- Foot of the finned guard in front of a mower's engine. It carries the fins and can be unbolted with them.
- Datum: midway between its two fixing screws, on top of the engine bed; x across, y forward, in mm.
- M8 screws come up through the 6 mm bed at x = ±190, y = 0. There is no access from above for a nut.
- The bed's flat top ends at y = 12, where it folds down. The engine's foot reaches to y = -40.
- Seven upright steel fins, 3 thick, stand on it at x = 0, ±80, ±160 and ±240. Each foot runs from y = 30 to 82, set back by x²/2000.
- A bough pushes the fins rearward with 1 kN, 391 above the bed.
- Shakes with the engine; rain and mud. 150 a year.

The fins stand mostly or wholly ahead of the bed's flat top, so the base is a bracket as much as a foot. The bough's push makes 1 kN × 391 mm = 391 N·m, which has to cross the plate at the line of the screws. Less their two holes it is 488 mm wide there. At 8 mm thickness that gives 391,000/5,205 = 75 MPa on average, which leaves S235 room for the peaks beside the screws.

The thickness also serves the screws. They thread straight into the plate, and 8 mm is one full diameter of M8. The plate reaches 18 mm behind them, so the push loads each with about 11 kN, roughly half its yield load at class 8.8.

The front edge is cut in three straight lines that follow the bow of the fins and leave 4 to 7 mm ahead of each for a weld. It is a flat laser-cut plate with its corners rounded to 5 mm.

The model, in OpenSCAD:

```openscad
// Guard base. Here y is 770 more than in the brief, so the screws lie at y = 770; x and z are the brief's.

$fn = 96;

guard_bolts = [for (x = [-190, 190]) [x, 770]];
guard_base_t = 8;
eps = 0.01;

// Round holes at these points, through a plate of thickness t on z = 0.
module holes(points, d, t) {
    for (p = points)
        translate([p[0], p[1], -eps])
            cylinder(d = d, h = t + 2 * eps);
}

// A polygon with rounded corners.
module outline(corners, radius) {
    offset(r = radius)
        offset(delta = -radius)
            polygon(corners);
}

difference() {
    linear_extrude(height = guard_base_t)
        outline([[-252, 752], [252, 752], [252, 828], [90, 856], [-90, 856], [-252, 828]], 5);
    holes(guard_bolts, 8, guard_base_t);
}
```
